- Stiffens the rear side plate of a 2 t plate lifting clamp where a guide slot weakens it, and shuts in the pin that runs in that slot.
- Datum: cam pin axis, seen from outside; x right, y up, mm.
- Side plate: 9.53 thick, wear steel of 450 HB. Its throat runs from x = 22.5 to 57.5 with the roof at y = 77.5; its top edge is at y = 167. The pad may not stand past either.
- Slot: 16.5 wide at x = 42, end centres at y = 105.5 and 146.5. In use, the axis of the 15.8 pin stays between y = 110.5 and 144. For repair, the pin is lowered further and comes out at the lower end.
- Keep clear, with room for a socket: 24 mm nuts at (88, 120.5) and (-11.3, 144.1).
- Keep clear: a cross pin sweeping 15 round the datum, and a 19 collar at (-31, 107).
- Load: 19 kN spreading the throat, acting at y = 29 to 43.
- Outdoors, painted body; 1,500 a year.

The slot leaves only 32 mm of the plate's 89.5 mm depth above the throat, or 305 mm². A 7.94 mm pad over the full depth, less its fitting hole, adds 73 × 7.94 = 580 mm². It arches over the throat and runs down both sides, so that the spreading load enters it gradually.

I use the same weldable wear steel as the plate, laser-cut and welded on after preheating. Away from throat and top, the outer edge is eased by 2 mm for the paint. That leaves a square wall of 5.9 mm for a 6 mm fillet.

The pad is cut flush with throat and top edge. A hollow of radius 27.5 leaves almost 25 mm round one nut's axis, and the other side stays about 20 mm from the second. One 16.5 mm hole at the slot's lower end lets the pin out; the rest of the slot is covered.

CAD program (CadQuery, mm):

```python
"""Back pad."""

from math import acos, atan2, cos, sin
import cadquery as cq


def polar(length, angle):
    return cq.Vector(length * cos(angle), length * sin(angle))


def heading(v):
    return atan2(v.y, v.x)


PAD_T = 7.94
FOOT_R, THROAT_LEFT = 22.5, -57.5
PLATE_ARCS = [((0, 0), FOOT_R), ((-146, 101), 200), ((4, 117), 50), ((-63, 117), 50), ((-66, 42), 47), ((THROAT_LEFT - 8, 3), 8),
              ((THROAT_LEFT - 25, 50), 25), ((-47, 64.5), -13), ((-33, 64.5), -13), ((25 - FOOT_R, 50), 25)]
PAD_ARCS = [((-20, 46), 23.5), ((14, 144), -27.5), ((6, 186), 5.5), ((-100, 176), 5.5), ((-86, 134), -21.5), ((-64, 57), 20.5)]
PAD_EDGE = 2  # eased for the paint; the square wall below it takes a 6 fillet weld, whose bead is not drawn
ACCESS, ACCESS_D = (-42, 105.5), 16.5  # the shackle pin is fitted through this hole


def outline(arcs):
    """The closed outline of a ring of arcs and their tangents."""
    arcs = [(cq.Vector(centre), r) for centre, r in arcs]
    ahead = arcs[1:] + arcs[:1]
    normals = [heading(b - a) - acos((ra - rb) / (b - a).Length) for (a, ra), (b, rb) in zip(arcs, ahead)]
    centre, r = arcs[0]
    start = centre + polar(r, normals[0])
    profile = cq.Workplane("XY").moveTo(start.x, start.y)
    for (centre, r), before, after in zip(ahead, normals, normals[1:] + normals[:1]):
        touch = centre + polar(r, before)
        profile = profile.lineTo(touch.x, touch.y).tangentArcPoint(centre + polar(r, after), relative=False)
    return profile.close()


def make_front_pad():
    pad = outline(PAD_ARCS).extrude(PAD_T).faces(">Z").edges().chamfer(PAD_EDGE)
    pad = pad.intersect(outline(PLATE_ARCS).extrude(PAD_T))  # flush with the throat and the top
    return pad.moveTo(*ACCESS).circle(ACCESS_D / 2).cutBlind(PAD_T)


result = make_front_pad().mirror("YZ")
```
